This part closes the cable side of a robot's wrist, where plugs and motor leads stand up to 20 mm above the housing's face, and it must keep sand out. Measured from the tilt axis, the face is a long oval: a rim of 124 mm outside and 104 mm inside radius round the axis, and one of 94 and 74 mm round a point 305 mm behind it, with a gasket 0.8 mm thick when squeezed. M6 threads lie at (73, ±87), (−160, ±98) and (−358, ±64) mm, and on its outside, 275 mm behind the axis, it carries the M8 stud of a clamp whose 20 mm conduit runs 60 mm above the face. The yearly need is 400.

A shallow dish with an oval rim and a thread on its back suits a sand casting. I choose aluminium A356, as the lid rides at the end of the arm, and cast it open side up.

The dish stands 34 mm above the housing's face and its ceiling 27 mm, which clears the leads by 7 mm and stays 16 mm below the conduit. The roof is 7 mm thick. The rim is about 24 mm wide, so it covers the gasket and leaves metal round the screws.

Six M6 screws sit in pockets that are open to the edge. Their heads bear on 9 mm of metal, so short screws do, and sand falls out of the pockets. The clamp's thread would break through the roof, so a boss inside makes it a blind hole; it comes down to 12 mm above the housing's face, and the leads must pass beside it. Only the joint face is milled; the walls keep 2° of draft.

CAD program (CadQuery, mm):

```python
"""Cable lid. Y is the tilt axis, with the housing's face at y = 164 and the lid's outside toward +Y; behind the axis is -X."""

import math
import cadquery as cq


def polar(radius, angle, centre=(0, 0)):
    return (centre[0] + radius * math.cos(math.radians(angle)), centre[1] + radius * math.sin(math.radians(angle)))


def belt(plane, level, a, b):
    """The outline of a belt round two circles (u, v, radius), drawn at a level along Y."""
    way = math.degrees(math.atan2(b[1] - a[1], b[0] - a[0]))
    half = math.degrees(math.acos((a[2] - b[2]) / math.dist(a[:2], b[:2])))
    return (
        cq.Workplane(plane, origin=(0, level, 0))
        .moveTo(*polar(a[2], way + half, a))
        .threePointArc(polar(a[2], way + 180, a), polar(a[2], way - half, a))
        .lineTo(*polar(b[2], way - half, b))
        .threePointArc(polar(b[2], way, b), polar(b[2], way + half, b))
        .close()
    )


PITCH = 1.25          # M8
CLEARANCE = 6.6       # M6, ISO 273, medium
DRILL_POINT = 0.3     # height of a 118 degree point, in diameters

DRAFT = 2             # degrees, sand castings
STUD, STUD_GRIP = 8, 10               # the clamp's stud: thread, and its depth in the lid
GASKET_GAP = 0.8
CABLE_JOINT = 164
WRIST_HALF = 198
CABLE_CHEEK, CABLE_CHEEK_ROOM = [(0, 0, 124), (-305, 0, 94)], [(0, 0, 104), (-305, 0, 74)]
CABLE_LID_SPOTS = [
    *[((0, 0), 113, angle) for angle in (-50, 50)],
    *[((-305, 0), 83, angle) for angle in (130, 230)],
    ((-160, 0), 98, 90),
    ((-160, 0), 98, 270),
]
SCREW_HEAD = CABLE_JOINT + 10
LID_CLAMP = (-275, 0)

# The cast skin
skin = (
    belt("top", CABLE_JOINT - 3, *CABLE_CHEEK)
    .extrude(WRIST_HALF - CABLE_JOINT + 3, taper=DRAFT)
    .faces(">Y").edges().fillet(16)
)
room = (
    belt("top", CABLE_JOINT - 4, *[(x, z, r - 4) for x, z, r in CABLE_CHEEK_ROOM])
    .extrude(WRIST_HALF - 7 - (CABLE_JOINT - 4), taper=DRAFT)
    .faces(">Y").edges().fillet(8)
)

# A round cast boss with draft; the radius is that of its end
boss = (
    cq.Workplane("XZ", origin=(LID_CLAMP[0], WRIST_HALF - 6, LID_CLAMP[1]))
    .circle(8 + 16 * math.tan(math.radians(DRAFT)))
    .extrude(16, taper=DRAFT)
    .faces("<Y").edges().fillet(3)
)
lid = skin.cut(room).union(boss)

# Pockets for screw heads, open to the rim
for centre, r, angle in CABLE_LID_SPOTS:
    scallop = belt(
        "XZ", WRIST_HALF + 1, (*polar(r, angle, centre), 7), (*polar(r + 40, angle, centre), 7 + 8)
    ).extrude(WRIST_HALF + 1 - SCREW_HEAD, taper=DRAFT)
    lid = lid.cut(scallop)

# Joint face
joint_face = (
    cq.Workplane("XZ", origin=(-135, CABLE_JOINT + GASKET_GAP, 0))
    .rect(550, 280)
    .extrude(4 + GASKET_GAP)
)

# Clearance holes for the screws
screw_holes = (
    cq.Workplane("XZ", origin=(0, SCREW_HEAD + 2, 0))
    .pushPoints([polar(r, angle, centre) for centre, r, angle in CABLE_LID_SPOTS])
    .circle(CLEARANCE / 2)
    .extrude(SCREW_HEAD + 2 - (CABLE_JOINT - 1))
)

# The stud's thread: tapped two pitches further than its grip, drilled three more
drill = round(STUD - PITCH, 1)
tap_deep, deep = STUD_GRIP + 2 * PITCH, STUD_GRIP + 5 * PITCH
stud_hole = (
    cq.Workplane("XY", origin=(LID_CLAMP[0], WRIST_HALF, LID_CLAMP[1]))
    .polyline([
        (0, -deep - DRILL_POINT * drill),
        (drill / 2, -deep),
        (drill / 2, -tap_deep),
        (STUD / 2, -tap_deep),
        (STUD / 2, 2),
        (0, 2),
    ])
    .close()
    .revolve(360, (0, 0), (0, 1))
)

result = lid.cut(joint_face).cut(screw_holes).cut(stud_hole)
```
